- Permanently fixes a hardened steel tang inside a sheet-steel handle on garden shears; four per tool, 800,000 a year.
- The stack before coating, from one outer face: 1.8 mm cheek, 3.9 mm slot holding a 3.5 mm tang, 1.8 mm cheek; 7.5 mm in all.
- Holes: 3.2 mm in the tang, 3.26 mm in the coated cheeks.
- It should take up the play in the holes and close the slot on the tang.
- Load: up to 1.45 kN across the axis, passed from the tang to both cheeks, and reversed when the handles are pulled open.
- The hand may touch both ends, so no sharp edges.
- Rain and damp storage.

The joint has to end up without play, so the rivet is soft C10C steel that swells as it is set. It is cold headed from 3 mm wire and zinc plated. Setting fills the tang's hole at 3.2 mm and upsets the tail into a second head.

The tang loads the middle and the cheeks hold both sides, so the shank is in double shear. 1,450 N over two sections of 8.0 mm² is 90 MPa, which soft steel carries.

Each head is 5 mm across and 1 mm high. It overlaps the cheek's hole by about 0.9 mm all round and draws the cheeks onto the tang. The outer edges are rounded to 0.5 mm for the hand. Set, with the cheeks closed on the tang, the rivet spans about 7.4 mm between its heads (7.1 mm of steel and four coats of about 0.07 mm) and is about 9.4 mm long. The program draws it over the open slot, at 7.5 mm and 9.5 mm; a rivet left at that span would not hold the cheeks against the tang.

CAD program (CadQuery, mm):

```python
"""Rivet. As set, but with its heads as far apart as before the slot closes: the shank has swelled to fill its holes, and the tail is upset into a second head"""

import cadquery as cq

PLATE = 3.5  # blade and hook, as ground
RIVET_HEAD_D, RIVET_EDGE = 5, 0.5
RIVET_HEAD_H = 1
RIVET_HOLE = 3.2
SHEET, COAT_ROOM = 1.8, 0.2  # the rivets close what the coat leaves of that room
CHEEK_W = PLATE + 2 * (COAT_ROOM + SHEET)

rivet = (
    cq.Workplane("XY")
    .cylinder(CHEEK_W, RIVET_HOLE / 2)
    .faces(">Z").workplane()
    .circle(RIVET_HEAD_D / 2).extrude(RIVET_HEAD_H)
    .faces("<Z").workplane()
    .circle(RIVET_HEAD_D / 2).extrude(RIVET_HEAD_H)
    .faces("<Z or >Z").edges().fillet(RIVET_EDGE)
)

result = rivet
```
